- Pulls a 100 mm wide PVC belt over a flat bed and takes its drive from a pulley at one end.
- Datum: the middle of the belt, measured along the axis.
- The bed's surface is 12.5 mm above the axis; the belt must leave it level.
- Bearings: two 6804, bore 20, 7 wide, inner faces at ±52 mm, inner rings 23.8 across. They are pressed on.
- Plates outside them have 22.5 mm openings and end at ±62.
- Pulley: bore 8, from 65.4 to 81.4 mm on one side, with two set screws at 77.9, 90° apart. A cover's inside is at 82.5.
- Toothed belt: pulls 38 N at 69.9 mm.
- Torque 0.36 N m at most, at up to 300 rpm; belt tension 70 N in each run.
- Dry, with some dust and ink. Quantity: 150 a year.

Belt, bearings and pulley must all run true to one axis, so I turn everything in one piece from aluminium 6061.

The face is 25 mm in diameter, which brings the belt level with the bed, and 102 long, 1 mm more than the belt on each side. Peak torque asks for a friction of about 0.13 at the given tension. A knurl keeps that in hand when dust or ink gets on it.

Shoulders of 23.5 mm stop the bearings at ±52 and touch only their inner rings. The journals are 20 k5 for a press fit and end at 61.5, just inside the plates.

On the drive side an 8 mm stub runs on to 81.5, 1 mm short of the cover. The toothed belt bends it with 38 N × 8.4 mm at its root, which is about 6 MPa. A flat from 63 mm outward gives one of the set screws a seat, so the pulley can't turn on the stub.

The part in FreeCAD (millimetres):

```python
"""Drive roller. The face is drawn smooth, and is to be knurled; the stub carries the pulley."""

import FreeCAD as App
import Part
from FreeCAD import Vector

LEAD_IN = 0.5
FRAME_W = 104
SIDE = FRAME_W / 2
ROLLER_D = 25
ROLLER_FACE = 102
BEARING_BORE = 20
JOURNAL_D, JOURNAL_END, SHOULDER_D = BEARING_BORE + 0.01, 61.5, 23.5  # k5
STUB_D, STUB_END, STUB_FLAT, STUB_FLAT_FROM = 7.98, 81.5, 3.5, 63


def block(x0, x1, y0, y1, z0, z1):
    """A box between limits."""
    return Part.makeBox(x1 - x0, y1 - y0, z1 - z0, Vector(x0, y0, z0))


def turned(*outline):
    """A body of revolution about z from (radius, z) corners."""
    points = [Vector(r, 0, z) for r, z in outline]
    profile = Part.Face(Part.makePolygon(points + points[:1]))
    return profile.revolve(Vector(0, 0, 0), Vector(0, 0, 1), 360)


def roller_end(face_d):
    """(radius, z) from the edge of the face out to the end of the journal."""
    return [(face_d / 2, ROLLER_FACE / 2), (SHOULDER_D / 2, ROLLER_FACE / 2 + (face_d - SHOULDER_D) / 2), (SHOULDER_D / 2, SIDE), (JOURNAL_D / 2, SIDE),
            (JOURNAL_D / 2, JOURNAL_END - LEAD_IN), (JOURNAL_D / 2 - LEAD_IN, JOURNAL_END)]


def roller_stub():
    return [(STUB_D / 2, JOURNAL_END), (STUB_D / 2, STUB_END - LEAD_IN), (STUB_D / 2 - LEAD_IN, STUB_END)]


end = roller_end(ROLLER_D)
body = turned((0, -JOURNAL_END), *[(r, -z) for r, z in reversed(end)], *end, *roller_stub(), (0, STUB_END))
roller = body.cut(block(STUB_FLAT, STUB_D, -STUB_D, STUB_D, STUB_FLAT_FROM, STUB_END))  # flat for one of the set screws

result = roller
Part.show(result)
```
